- This piece closes a drone arm from below and is one sixth of the hub's floor.
- Datum: hub centre, x outward, lengths measured along the strip, but those to the motor's screws and lift measured level. The hub is 360 mm across and its bore 140 mm; neighbours meet at ±30°.
- Walls above, centred at y ±18.5, 4 mm thick: 14 mm tabs at 84, 145, 204, 290, 385, 460, 530. Their lower edge is flat to 190, then rises through 9° at 900 mm radius, then runs straight.
- Leg splices, 34 × 4, pass at 204, y ±14.5.
- Tie pairs, 18 mm apart across the arm: (79, 0), (166, 0). Pairs 9 mm apart, in a line at −38° to x: (91, 8), (148, −77).
- M3 screws for a circuit board: (158.6, 29.2), (110.4, 29.7).
- Controller leads drop at 234; a 21 mm wide motor plug rises near 520. A key must reach motor screws at 569 and 591, y ±10.6.
- Rotor lift: 80 N at 580.
- 40 a year; dew and ash.

The strip has to follow the walls: flat in the hub, then rising by 9°. I laser-cut it flat from 4 mm birch plywood that is bonded with weatherproof phenolic glue, steam it and set it on a form. At 900 mm inside radius the faces strain by 2/902 = 0.2 %, so no saw cuts are needed to weaken it. Plain birch plywood won't do: interior glue lets go in steam and in dew. The bare faces and all cut edges are varnished, but only once arms, hub and legs are all glued together, as glue holds poorly on varnish; the arm's inside is then sprayed through its openings.

It is 55 mm wide along the arm and spreads into a 60° sector at the hub, with 10 mm fillets in the corners. Tab slots are 15.6 mm long for 14 mm tabs, because a steamed bend never comes out exactly to length; across, the play is 0.2 mm.

A 13 × 20 mm slot passes the controller's leads and a 56 × 23 mm one the motor's plug. The outer end is notched 24 mm deep and 33 mm wide, so a key reaches the motor screws from below.

Beside the arm, the hub's floor stays closed on the circuit board's side, apart from its two 3.6 mm screw holes and a 7 mm hole. At the other seam half a window is cut out.

CAD program (CadQuery, mm):

```python
"""Left bottom strip, bent as it sits in the arm's frame: x runs outward from the hub's centre, and z = 0 is the arm's upper face, 104 mm above the strip's flat part."""

import math
import cadquery as cq

PLY = 4  # birch, bonded with weatherproof phenolic glue; varnished once arms, hub and legs are glued together
PLAY = 0.2  # tab in slot
ARMS = 6
SECTOR = 360 // ARMS
STRIP_W = 55
ARM_OUT = 41
ARM_IN = ARM_OUT - 2 * PLY  # between the sides
SIDE_Y = (ARM_IN + PLY) / 2
ARM_END = 623
DEPTH = 104  # to the sides' lower edge at the root
BEND_AT, BEND_R, BEND = 190, 900, 9  # the bottom strip's start, inside radius and angle of bend; it is steamed and set on a form, at 0.2 % strain
KEEL_END = 587  # along the bottom strip
KEEL_TABS, KEEL_TAB_L, KEEL_TAB_PLAY = [84, 145, 204, 290, 385, 460, 530], 14, 1.6
KEEL_SLOTS = [(130, 36, 20), (236, 13, 20), (375, 44, 20), (458, 18, 20), (520, 56, 23)]  # for air, the controller's leads and the motor's plug: place, length, width
KEY_NOTCH = 24  # lets a key reach the motor screws
HUB_R, HUB_FILLET = 180, 10
HUB_BORE_R = 70  # passes the seed hopper's shutter with its servo, and holds the shutter's guide ring
HUB_WINDOW_AT, HUB_WINDOW_W, HUB_WINDOW_ANGLE = 139.5, 23, 11
HUB_HOLE_AT, HUB_HOLE_D = (140, 68), 7  # in the closed bay's floor
LEG_FROM, LEG_L = 181, 46
LEG_AT = LEG_FROM + LEG_L / 2
SPLICE_W = 34
SPLICE_Y = (ARM_IN - PLY) / 2
TIE_HOLE = 5
TIE_PITCH = 18
LATTICE_TIES = (79, 166)
HOPPER_STRAP_ANGLE = 112  # the seed hopper's two straps lie between the battery trays, whose ties take the pairs of holes 9 mm apart
TRAY_TURN = HOPPER_STRAP_ANGLE - 90
PACK = (90, 196, 52)
PACK_PLAY = 1.5
TRAY_W = PACK[0] + 2 * PACK_PLAY
TRAY_AT = 115.5
TRAY_WALLS = (TRAY_AT - (TRAY_W + PLY) / 2, TRAY_AT + (TRAY_W + PLY) / 2)
TRAY_TIES = (62, 30)
TRAY_TIE_PITCH = 9
BOARD_AT = 130
BOARD_HOLES = [(54, 22), (29.5, -19.5)]


def polar(radius, angle):
    return (radius * math.cos(math.radians(angle)), radius * math.sin(math.radians(angle)))


def keel(station):
    """The place on the bottom strip's upper face at that developed length, in the arm's frame."""
    middle = BEND_R + PLY / 2
    turn = min(max(station - BEND_AT, 0) / middle, math.radians(BEND))
    run = station - BEND_AT - turn * middle
    x = BEND_AT + BEND_R * math.sin(turn) + run * math.cos(turn)
    z = BEND_R * (1 - math.cos(turn)) + run * math.sin(turn) - DEPTH
    return cq.Plane((x, 0, z), (math.cos(turn), 0, math.sin(turn)), (-math.sin(turn), 0, math.cos(turn)))


BEND_END = BEND_AT + math.radians(BEND) * (BEND_R + PLY / 2)


def on_keel(station, height=0):
    """The same in side view, at a height above that face."""
    spot = keel(station).toWorldCoords((0, 0, height))
    return (spot.x, spot.z)


def sector():
    """One arm's share of the hub, less half a seam on each side."""
    return (
        cq.Workplane("XY", origin=(PLAY, 0, -DEPTH - PLY))
        .polyline([(0, 0), polar(2 * ARM_END, -SECTOR / 2), polar(2 * ARM_END, SECTOR / 2)])
        .close()
        .extrude(PLY)
    )


def window():
    """The slot along an arc that opens the bay at the strip's right seam."""
    inner, outer = HUB_WINDOW_AT - HUB_WINDOW_W / 2, HUB_WINDOW_AT + HUB_WINDOW_W / 2
    seam = -SECTOR / 2
    start, end = seam - HUB_WINDOW_ANGLE, seam + HUB_WINDOW_ANGLE

    def tip(angle, side):
        x, y = polar(HUB_WINDOW_AT, angle)
        dx, dy = polar(HUB_WINDOW_W / 2, angle + side * 90)
        return (x + dx, y + dy)

    return (
        cq.Workplane("XY", origin=(0, 0, -DEPTH - PLY))
        .moveTo(*polar(inner, start))
        .threePointArc(polar(inner, seam), polar(inner, end))
        .threePointArc(tip(end, 1), polar(outer, end))
        .threePointArc(polar(outer, seam), polar(outer, start))
        .threePointArc(tip(start, -1), polar(inner, start))
        .close()
        .extrude(PLY)
    )


def keel_root():
    """The flat part of the bottom strip. The open side has half a window; the closed one can carry the distribution board."""
    floor = cq.Workplane("XY", origin=(0, 0, -DEPTH - PLY))
    lattice_ties = [(r, side * TIE_PITCH / 2) for r in LATTICE_TIES for side in (1, -1)]
    tray_ties = [(x + side * TRAY_TIE_PITCH / 2, y) for x, y in zip(TRAY_WALLS, TRAY_TIES) for side in (1, -1)]
    return (
        floor.circle(HUB_R).extrude(PLY)
        .union(floor.center(BEND_AT / 2, 0).rect(BEND_AT, STRIP_W).extrude(PLY))
        .edges("|Z").edges("<X").fillet(HUB_FILLET)
        .intersect(sector())
        .cut(floor.circle(HUB_BORE_R).extrude(PLY))
        .cut(floor.pushPoints(lattice_ties).circle(TIE_HOLE / 2).extrude(PLY))
        .cut(floor.transformed(rotate=(0, 0, TRAY_TURN - SECTOR)).pushPoints(tray_ties).circle(TIE_HOLE / 2).extrude(PLY))
        .cut(window())
        .cut(
            floor.transformed(rotate=(0, 0, SECTOR / 2))
            .pushPoints([(BOARD_AT + y, -x) for x, y in BOARD_HOLES])
            .circle(3.6 / 2)  # M3 clearance
            .extrude(PLY)
        )
        .cut(floor.pushPoints([HUB_HOLE_AT]).circle(HUB_HOLE_D / 2).extrude(PLY))
    )


def slot_pair(station, y, length):
    """Slots for the two plies at that distance either side of the strip's middle"""
    return cq.Workplane(keel(station)).pushPoints([(0, y), (0, -y)]).rect(length, PLY + PLAY).extrude(PLY + 1, both=True)


def opening(station, length, width):
    """A cut-out with rounded corners"""
    outline = cq.Sketch().rect(length, width).vertices().fillet(2)
    return cq.Workplane(keel(station)).placeSketch(outline).extrude(PLY + 1, both=True)


middle = (BEND_AT + BEND_END) / 2
bent = (
    cq.Workplane("XZ")
    .moveTo(*on_keel(BEND_AT))
    .threePointArc(on_keel(middle), on_keel(BEND_END))
    .lineTo(*on_keel(KEEL_END))
    .lineTo(*on_keel(KEEL_END, -PLY))
    .lineTo(*on_keel(BEND_END, -PLY))
    .threePointArc(on_keel(middle, -PLY), on_keel(BEND_AT, -PLY))
    .close()
    .extrude(STRIP_W / 2, both=True)
)
strip = keel_root().union(bent)

for station in KEEL_TABS:
    strip = strip.cut(slot_pair(station, SIDE_Y, KEEL_TAB_L + KEEL_TAB_PLAY))
strip = strip.cut(slot_pair(LEG_AT, SPLICE_Y, SPLICE_W + 2 * PLAY))
for station, length, width in KEEL_SLOTS:
    strip = strip.cut(opening(station, length, width))
strip = strip.cut(opening(KEEL_END, 2 * KEY_NOTCH, ARM_IN))

result = strip
```
